- Job: closes the lower end of an electrical box whose open back is pushed against a busway duct, and carries the hinges of its cover.
- Datum: the duct's flat front face and the box's centre line.
- The side walls are 1.5 mm painted steel; their inner faces are 181 mm apart. The cover closes 165 mm out from the duct.
- Two hinge leaves, 40 mm wide, lie against the outside, centred 66 mm each side. Each is located by a 5 mm rivet 154 mm out.
- The wall must stop against the duct face when a fitter leans on the box; at worst it takes the whole 300 N.
- A 1 mm wire must not get in at the joints. Indoor air, dust.
- Needed: 2,000 a year.

Laser-cut and bent 1.5 mm DC01 does this without a press tool, and it can be spot-welded and powder-coated with the rest of the box.

At the duct end I turn a 13 mm lip outwards. It spreads the 300 N push over the duct face and overlaps the joint, so no gasket is needed there. The lip is 180.4 mm wide, which leaves 0.3 mm to each side wall's line.

Along both sides the sheet turns inwards as 14 mm tabs, which lie flat on the side walls for the spot welds. They start 4 mm from the duct face. A relief parts them from the lip bend so that the corners don't tear. I keep it to 0.8 mm, too narrow for the 1 mm wire even before paint. Two 5.2 mm holes take the hinge rivets.

The part in OpenSCAD (millimetres):

```openscad
// Bottom wall.

$fn = 96;

T = 1.5;
LIP = 13;
DEPTH = 165;  // duct face to cover
WALL_X = 90.5;  // inside of the side walls
TAB = 14;  // weld tabs of the end walls
TAB_Y = 4;
RELIEF = 0.8;
HINGE_X = 66;
HINGE_RIVET_Y = 154;

hole = 5.2;
eps = 0.01;

// Rectangle from the origin, with its corner there rounded
module rounded(a, b, r) {
    polygon([
        [a, 0], [a, b], [0, b],
        for (i = [0 : $fn / 4]) let (angle = 180 + i * 360 / $fn)
            [r + r * cos(angle), r + r * sin(angle)]
    ]);
}

// Section of sheet with legs a along x and b along y; the inside radius is t
module bent(a, b, t) {
    difference() {
        rounded(a, b, 2 * t);
        translate([t, t]) rounded(a, b, t);
    }
}

module floor_and_tabs() {
    translate([0, DEPTH, 0])
        rotate([90, 0, 0])
            linear_extrude(DEPTH - TAB_Y)
                for (side = [0, 1])
                    mirror([side, 0])
                        translate([-WALL_X, 0])
                            bent(WALL_X + eps, TAB, T);
}

module lip() {
    difference() {
        rotate([90, 0, 90])
            linear_extrude(2 * (WALL_X - 0.3), center = true)
                translate([0, T])
                    mirror([0, 1])
                        bent(TAB_Y + eps, LIP + T, T);
        // reliefs too narrow for a 1 mm probe
        for (side = [-1, 1])
            translate([side * WALL_X - 2 * T, TAB_Y - RELIEF, -T])
                cube([4 * T, RELIEF + 2 * eps, 3 * T]);
    }
}

difference() {
    union() {
        floor_and_tabs();
        lip();
    }
    for (side = [-1, 1])
        translate([side * HINGE_X, HINGE_RIVET_Y, -eps])
            cylinder(d = hole, h = T + 2 * eps);
}
```
